When power fails, a rising pin must catch this disc and so stop a robot joint's motor. Heights are from the motor housing's deck.

The disc turns on a Ø25 mm hub, in a slip clutch between steel faces at 4.7 and 7.2 mm. That room includes a friction lining 0.5 mm thick on each side, out to Ø35, bonded to the disc. The clutch slips at 1.03 N m at most.

The pin stands 30.5 mm from the motor axis. Its head is Ø10 and 2 mm thick; it waits with its top at 4.5 mm and rises 2.5 mm in about 3.5 ms. While the motor runs, a Ø2 push rod on the pin's axis crosses the disc's plane.

Full speed is 19,200° a second. The time between two possible strikes must be enough for the head to rise fully. Make it light, as the pin stops it dead. 3,000 a year.

The number of catches is a race. A tooth and the 10 mm head together take up about 24° of the turn. Three teeth leave 96°, or 5.0 ms at full speed, against the 3.5 ms that the head needs. Four would leave 3.4 ms. A pin released late in a gap can still be struck half raised.

The teeth end at radius 28.9 mm. That clears the push rod, whose near side is at 29.5, yet overlaps the head by 3.4 mm. They taper from 8 to 3 mm, so there is little mass far out, and the corners are rounded to 1.2 mm against cracks.

The clutch's room less two linings leaves 1.5 mm of thickness. The raised head covers all of it. The Ø25.3 bore turns freely on the hub, and the body ends at Ø37, just outside the linings.

The blow may reach an estimated 1.5 kN, so the disc is spring steel, laser cut from strip that is already hardened and flat.

The model, in CadQuery:

```python
"""Large brake disc. Its underside is on z = 0, which lies 5.2 above the motor housing's deck. It is light, as the pin stops it dead: with 1.5 kN at full speed. At that speed each gap leaves the pin 5 ms, and it needs 3.5 to rise right in."""

import cadquery as cq

DISC_T, TOOTH_ROOT, TOOTH_TIP = 1.5, 8, 3
CLUTCH_PLAY = 0.15

hub_r, hub_flange = 12.5, 17.5
disc_teeth = 3
pin_r = 30.5

tip, root = pin_r - 1.6, hub_flange + 1

tooth = (
    cq.Workplane("XY")
    .polyline([(hub_flange, -TOOTH_ROOT / 2), (tip, -TOOTH_TIP / 2), (tip, TOOTH_TIP / 2), (hub_flange, TOOTH_ROOT / 2)])
    .close()
    .extrude(DISC_T)
)

star = cq.Workplane("XY").circle(root).extrude(DISC_T)
for i in range(disc_teeth):
    star = star.union(tooth.rotate((0, 0, 0), (0, 0, 1), i * 360 / disc_teeth))

disc = star.edges("|Z").fillet(1.2)
disc = disc.cut(cq.Workplane("XY").circle(hub_r + CLUTCH_PLAY).extrude(DISC_T))

result = disc
```
